- A robot's rear axle must rock 1° each way about a fore-and-aft pivot. This part hangs that pivot from the chassis.
- Datum: the pivot axis, along y, at the robot's centreline.
- Above: flat chassis underside 20 mm over the axis, with clearance holes for M4 screws at x = ±14, y = ±15.
- Inside: the axle beam, with side faces at y = ±41 and its top 14 mm over the axis.
- Pivot: an 8 mm shoulder screw on each side, running in a collar bush 12 mm outside and 8 mm long, with a collar 16 × 2 mm next to the beam.
- Rubber stops start 44 mm to each side of the centreline.
- Load: 343 N of weight, shared by both bushes, and 86 N along the pivot in a hard stop.
- Dry indoor floors; 100 a year.

The part has to straddle the beam and hold two bushes in line. A folded U of 4 mm S235 does this with two bends.

The inner faces are 86.4 mm apart. That leaves 2.2 mm beside the beam on each side: 2 mm for the bush's collar and 0.2 mm to run free. The collars take the thrust of a hard stop.

The U's roof is 4 mm thick under a chassis 20 mm above the axis, so its underside is 2 mm over the beam. At 1° the beam rises only 0.4 mm at the hanger's ends, which are 25 mm from the middle. The 50 mm length also stays clear of the rubber stops.

Each bush seat carries 172 N over 12 × 4 mm, or 3.6 MPa. Both 12 mm seats are reamed after folding, because bending would put finished holes out of line. The roof has four M4 threads, so the screws go in from above and no nuts are needed in the 2 mm gap.

The model, in CadQuery:

```python
"""Rocker hanger. The origin is on the floor under the axle's middle; the pivot axis lies at z = 91."""

import cadquery as cq

BEAM_T = 4
PIVOT_Z = 91
PIVOT_LOW = 78
HANGER_X = 25
HANGER_Y = 47.2
TRAY_LOW = 111


def block(y, top, r):
    """Block over the hanger's full length, with its two upper long edges rounded."""
    return (
        cq.Workplane("XY", origin=(0, 0, PIVOT_LOW))
        .box(2 * HANGER_X, 2 * y, top - PIVOT_LOW, centered=(True, True, False))
        .edges("|X and >Z")
        .fillet(r)
    )


# Sheet that is bent square to an inner radius of BEAM_T
hanger = block(HANGER_Y, TRAY_LOW, 2 * BEAM_T).cut(block(HANGER_Y - BEAM_T, TRAY_LOW - BEAM_T, BEAM_T))

# M4 screw holes in the top
HANGER_SCREWS = (
    cq.Workplane("XY", origin=(0, 0, TRAY_LOW))
    .rarray(28, 30, 2, 2)
    .circle(4 / 2)
    .extrude(-BEAM_T)
)

# Reamed pivot holes through both sides
pivot = cq.Workplane("XZ", origin=(0, 0, PIVOT_Z)).circle(12 / 2).extrude(HANGER_Y, both=True)

result = hanger.cut(HANGER_SCREWS).cut(pivot)
```
